An oval air piston needs a sliding seal that holds up to 8 bar from either side in turn, while it moves 7.68 mm at about 256 mm/s in a greased, polished bore. The bore measures 32 x 23 mm with 8.5 corners, and its mouth is 0.4 wider a side; the piston's groove is 2.5 wide, with a floor of 28.6 x 19.6 and 6.8 corners, all concentric. The seal is stretched over the piston's rim by hand, friction must stay low, and 4,000 are used yearly.

Pressure comes from both sides, so the ring has two lips, one for each chamber. It is moulded in nitrile rubber, which suits greased air cylinders and stretches over the rim.

The inside follows the groove's floor. The section is 1.9 mm deep in a gap of 1.7 mm, so the lips are squeezed by 0.2 mm, about 11 percent. Free, they stand 0.2 mm proud of the bore, and the mouth's 0.4 mm takes them in without cutting.

Only the lips touch the wall. Between them the ring is 0.35 mm lower, which reduces friction and holds a store of grease. The outer edges are bevelled by 0.25 mm. At 2 mm wide, the ring has 0.5 mm of side room in its groove, so it isn't jammed when squeezed. The lips are shallow enough to strip out of a plain cavity.

The part in build123d (millimetres):

```python
"""Piston seal. Oval ring with a bevelled lip for each chamber and grease between them, drawn as moulded."""

from build123d import *

BORE = (32, 23, 8.5)  # polished to Ra 0.4
PISTON_GROOVE_DEPTH = 1.7
SEAL_WIDTH, SEAL_DEPTH, SEAL_LIP, SEAL_BEVEL, SEAL_VEE = 2, 1.9, 0.25, 0.25, 0.35  # only the lips touch, squeezed 11%


def grown(oval, by):
    """An oval that is larger by so much a side."""
    length, width, radius = oval
    return length + 2 * by, width + 2 * by, radius + by


root = grown(BORE, -PISTON_GROOVE_DEPTH)
lip, crest = grown(root, SEAL_DEPTH), SEAL_WIDTH / 2 - SEAL_BEVEL
with BuildPart() as seal:
    with BuildSketch():
        RectangleRounded(*grown(lip, -SEAL_VEE))
    extrude(amount=crest)
    with BuildSketch(Plane.XY.offset(crest)) as outline:
        RectangleRounded(*lip)
    extrude(amount=SEAL_BEVEL, taper=45)
    extrude(outline.sketch, amount=-SEAL_LIP)
    with BuildSketch(-Plane.XY.offset(crest - SEAL_LIP)):
        RectangleRounded(*lip)
    extrude(amount=SEAL_VEE, taper=45)
    mirror(about=Plane.XY)
    with BuildSketch():
        RectangleRounded(*root)
    extrude(amount=SEAL_WIDTH, both=True, mode=Mode.SUBTRACT)

result = seal.part
```
